This body holds a woven filter disc, 25.3 mm across and 0.06 mm thick, under an 8 mL cup that strains cells into a 50 mL tube; 500,000 are needed a year. Measured about the disc's axis, the tube has a 27 to 28 mm bore, a rim 29.3 mm outside and a thread 31 to 33 mm over its crests; the body must also hang in a plate well 34.8 mm across and 17 mm deep, stand in a dish with the disc 1 mm clear, and plug by hand into an identical body. Air must leave the tube as liquid enters, gloved fingers must stay off the cup, and the whole must fit a 50 × 40 × 25 mm pocket. A 10 N push on the disc pulls its edge inward at about 0.9 N/mm, and the body meets water, ethanol and gamma rays.

Tube and well leave little room, so the body is a cup and a thin skirt joined by a deck 15 mm above the cup's underside. It is injection moulded in medical polypropylene, which stands ethanol and flows through the disc's weave to lock its edge; the grade must be stabilised for gamma.

- **Cup:** 1.1 mm wall. Four ribs, 26.6 mm across at the tube's rim, centre it in a 27 mm bore and leave air between them. They end as 1.5 mm feet.
- **Pads:** four, 0.6 mm high, so air crosses the rim.
- **Skirt:** 0.45 mm thick at its edge, to pass a 33 mm thread. Its outside is smooth, 34.5 mm across at the deck, and clears the smallest well by 0.3 mm; grip ribs only 0.15 mm high would bring it to 34.8 mm and leave no clearance, so the tabs give the fingers their hold. An opening of 102° or more at its lower edge vents it.
- **Collar:** rises to 20 mm and brings the volume to 9 mL. Its seat squeezes the next body's ribs by 0.1 mm.
- **Tabs:** a handle and two ears lift the body and carry it on a well's edge.

CAD program (CadQuery, mm):

```python
"""Frame."""

import cadquery as cq
from math import cos, hypot, radians, sin, tan

DRAFT = 0.5
SLOPE = tan(radians(DRAFT))
WALL = 1.1
BLEND = 0.3
EDGE = 0.2
LEAD_IN = 0.5
CUP_R = 12.75
BORE_R = CUP_R - WALL
RIM_ROUND = 0.15
MESH_T = 0.06
MESH_R = 12.65  # the disc nearly fills the mould's recess, so that 0.5 or more of its edge lies in the rim all round
MESH_Z = 0.05  # it lies flush in the rim's face; the resin that soaks through the weave and locks it is drawn as a skin
FEET = 4
FOOT_ANGLE = 45
FOOT_H = 1.5
FOOT_W = 1.6
FOOT_R = 13.15  # with their draft the ribs are 26.6 across at the tube's rim
FOOT_DEPTH = 1.3
FOOT_CORNER = 0.45
DECK_Z = 15.0
DECK_TOP = DECK_Z + WALL
HANDLE_R = 6.5
HANDLE_AT = 19.2
EAR_R = 5.2
EAR_AT = 15.5
EAR_ANGLE = 125
TAB_BLEND = 9
PAD_H = 0.6  # the 50 mL tube's rim, 29.3 across, bears on four pads, and air crosses it between them
PAD_W = 0.8
PAD_DRAFT = 10
SKIRT_Z = 1.7
SKIRT_BORE_R = 16.55  # at the deck, where it is narrowest
SKIRT_LIP = 0.45
SKIRT_TAPER = SLOPE * (DECK_Z - SKIRT_Z)
DECK_R = SKIRT_BORE_R + SKIRT_LIP + 2 * SKIRT_TAPER  # 34.5 across and smooth, to clear a well of 34.8
VENT_ANGLE = 51  # half of the opening at the skirt's edge
VENT_TOP_ANGLE = 20  # half of it at its top
VENT_Z = DECK_Z - PAD_H
VENT_CORNER = 2.5
TOP_Z = 20.0
COLLAR_R = 14.4
SEAT_Z = 16.5  # below it a 45 degree shoulder stops the feet and drains into the cup
STACK_GRIP = 0.1  # squeeze on each rib of the upper strainer
SEAT_R = FOOT_R - STACK_GRIP
SEAT_H = TOP_Z - LEAD_IN - SEAT_Z


def round_corners(sketch, radius, *points):
    """Rounds the sketch's corners that lie nearest to these points."""
    for point in points:
        nearest = cq.selectors.NearestToPointSelector((*point, 0))
        sketch = sketch.reset().vertices(nearest).fillet(radius)
    return sketch.reset()


def turned(profile):
    """The sketch, drawn in the XZ plane, revolved about the Z axis."""
    return cq.Workplane("XZ").placeSketch(profile).revolve(360, (0, 0, 0), (0, 1, 0))


def at_feet(part):
    """Copies of a part at +x, one at the angle of each foot."""
    return cq.Workplane("XY").newObject(
        [part.rotate((0, 0, 0), (0, 0, 1), FOOT_ANGLE + k * 360 / FEET).val() for k in range(FEET)]
    )


def skirt():
    """A thin ring with one wide vent opposite the handle."""
    ring = (
        cq.Workplane("XZ")
        .polyline([(SKIRT_BORE_R + SKIRT_TAPER, SKIRT_Z), (DECK_R - SKIRT_TAPER, SKIRT_Z), (DECK_R, DECK_Z),
                   (SKIRT_BORE_R, DECK_Z)])
        .close()
        .revolve(360, (0, 0, 0), (0, 1, 0))
    )
    sections = []
    for reach in (DECK_R / 2, DECK_R + 1):  # the vent's sides are radial
        low, high = (reach * tan(radians(angle)) for angle in (VENT_ANGLE, VENT_TOP_ANGLE))
        sections.append(cq.Wire.makePolygon(
            [cq.Vector(-reach, y, z) for y, z in ((-low, SKIRT_Z), (low, SKIRT_Z), (high, VENT_Z), (-high, VENT_Z))],
            close=True,
        ))
    vent = cq.Workplane(obj=cq.Solid.makeLoft(sections, True))
    return (
        ring.cut(vent)
        .edges().filter(lambda edge: edge.Length() < 1).fillet(VENT_CORNER)
        .faces("<Z").edges().filter(lambda edge: edge.Length() > 1).fillet(EDGE)
    )


def is_rib_root(edge):
    """Whether the edge is one where the rib of a foot rises from the cup's wall."""
    center = edge.Center()
    return (
        edge.BoundingBox().zlen > DECK_Z / 2
        and hypot(center.x, center.y) < FOOT_R
        and min(abs(center.x), abs(center.y)) > FOOT_R / 2
    )


def cup():
    """The cup, still solid, with its feet and their ribs."""
    body = (
        cq.Workplane(obj=cq.Solid.makeCone(CUP_R, CUP_R + SLOPE * DECK_Z, DECK_Z))
        .edges("<Z").fillet(RIM_ROUND)
    )
    foot = (
        cq.Workplane("XY", origin=(FOOT_R - FOOT_DEPTH / 2, 0, -FOOT_H))
        .placeSketch(cq.Sketch().rect(FOOT_DEPTH, FOOT_W).vertices().fillet(FOOT_CORNER).reset())
        .extrude(FOOT_H + DECK_Z, taper=-DRAFT)
    )
    lead_in = (  # lead-in on the feet
        cq.Workplane("XZ")
        .polyline([(FOOT_R - LEAD_IN, -FOOT_H), (FOOT_R + LEAD_IN, -FOOT_H), (FOOT_R + LEAD_IN, 2 * LEAD_IN - FOOT_H)])
        .close()
        .revolve(360, (0, 0, 0), (0, 1, 0))
    )
    return (
        body.union(at_feet(foot))
        .cut(lead_in)
        .edges().filter(lambda edge: edge.Center().z < EDGE - FOOT_H + LEAD_IN).fillet(EDGE)
        .edges().filter(is_rib_root).fillet(BLEND)
    )


def make_mesh():
    return cq.Workplane("XY").circle(MESH_R).extrude(MESH_T)


# Deck, handle and ears
ear_x, ear_y = EAR_AT * cos(radians(EAR_ANGLE)), EAR_AT * sin(radians(EAR_ANGLE))
deck = (
    cq.Sketch()
    .circle(DECK_R)
    .push([(HANDLE_AT, 0)]).circle(HANDLE_R).reset()
    .push([(ear_x, -ear_y), (ear_x, ear_y)]).circle(EAR_R).reset()
    .clean()
    .vertices(cq.selectors.BoxSelector((-DECK_R, -DECK_R, -1), (DECK_R, DECK_R, 1)))
    .fillet(TAB_BLEND)
    .reset()
)
frame = (
    cq.Workplane("XY", origin=(0, 0, DECK_Z))
    .placeSketch(deck)
    .extrude(WALL)
    .faces(">Z").edges().fillet(BLEND)
)

# Skirt and cup, blended into the roof of the channel between them
frame = frame.union(skirt()).union(cup())
frame = frame.faces(cq.selectors.NearestToPointSelector((0, 0, DECK_Z))).edges().fillet(EDGE)

# Pads for the tube's rim
pad = (
    cq.Workplane("YX", origin=((CUP_R + SKIRT_BORE_R) / 2, 0, DECK_Z))
    .rect(PAD_W, SKIRT_BORE_R - CUP_R + BLEND)
    .extrude(PAD_H, taper=PAD_DRAFT)
)
frame = frame.union(at_feet(pad))

# Collar
root, brim = (COLLAR_R, DECK_TOP), (COLLAR_R - SLOPE * (TOP_Z - DECK_TOP), TOP_Z)
collar = cq.Sketch().polygon(
    [(0, DECK_Z), (CUP_R, DECK_Z), (SKIRT_BORE_R, DECK_TOP), root, brim, (0, TOP_Z), (0, DECK_Z)]
)
collar = round_corners(collar, BLEND, root, brim)
frame = frame.union(turned(collar))

# Bore, shoulder, stacking seat and its lead-in
bore_r, mouth_r = BORE_R + SLOPE * DECK_Z, SEAT_R + SLOPE * SEAT_H
shoulder, seat, mouth = (bore_r, SEAT_Z - SEAT_R + bore_r), (SEAT_R, SEAT_Z), (mouth_r, SEAT_Z + SEAT_H)
bore = cq.Sketch().polygon(
    [(0, -FOOT_H), (BORE_R, -FOOT_H), (BORE_R, MESH_Z + MESH_T), shoulder, seat, mouth,
     (mouth_r + LEAD_IN, TOP_Z), (0, TOP_Z), (0, -FOOT_H)]
)
bore = round_corners(bore, WALL, shoulder)
bore = round_corners(bore, EDGE, seat, mouth)
frame = frame.cut(turned(bore))
frame = frame.faces(">Z").edges(cq.selectors.RadiusNthSelector(0)).fillet(BLEND)

# Room of the mesh, which is moulded in
frame = frame.cut(make_mesh().translate((0, 0, MESH_Z)))

result = frame
```
